The dust box of a robot vacuum is emptied through a mouth in its top, under a hinged door. This part seals the door.

Sizes are from the middle of the mouth.

- The mouth is 48 × 93.5 mm with 3 mm corners. A flat ledge 3.8 mm wide runs round it.
- With the door shut and caught, its flat underside lies 1.4 mm above the ledge.
- While the robot cleans, the box is at up to 2,100 Pa below the room. Leaks cost suction.
- Dust must slide out past the seal when the box is tipped, and the door must close with light finger pressure.
- The seal stays with the box when the door opens, some thousands of times.
- 500,000 a year.

Suction helps here: 2,100 Pa over the mouth pulls the door down with 0.0021 × 48 × 93.5 = 9.4 N. The seal only has to fill the gap softly, so foam does it, die-cut from sheet as a flat ring and glued to the ledge.

The foam is 2 mm thick and is pressed to 1.4 mm. That 30 percent takes up a slightly bowed door without asking much of the catch or the finger.

Its inner edge is flush with the mouth, so there is no step on which dust could lie when the box is tipped. The ring is 3.4 mm wide and measures 54.8 × 100.3 mm outside, which leaves 0.4 mm of the ledge free all round for placing it.

The part in FreeCAD (millimetres):

```python
"""Door seal. It lies on the ledge at z = 0; the middle of the mouth is at x = 0, y = -46.25."""

import FreeCAD as App
import Part
from FreeCAD import Vector

MOUTH_X = 24
MOUTH_Y = (-93, 0.5)
DOOR_SEAL_T = 2
DOOR_SEAL_W = 3.4


def mouth_block(out):
    box = Part.makeBox(
        2 * (MOUTH_X + out),
        MOUTH_Y[1] - MOUTH_Y[0] + 2 * out,
        DOOR_SEAL_T,
        Vector(-MOUTH_X - out, MOUTH_Y[0] - out, 0),
    )
    corners = [e for e in box.Edges if e.BoundBox.ZLength > DOOR_SEAL_T / 2]
    return box.makeFillet(3 + out, corners)


part = mouth_block(DOOR_SEAL_W).cut(mouth_block(0))

result = part
Part.show(result)
```
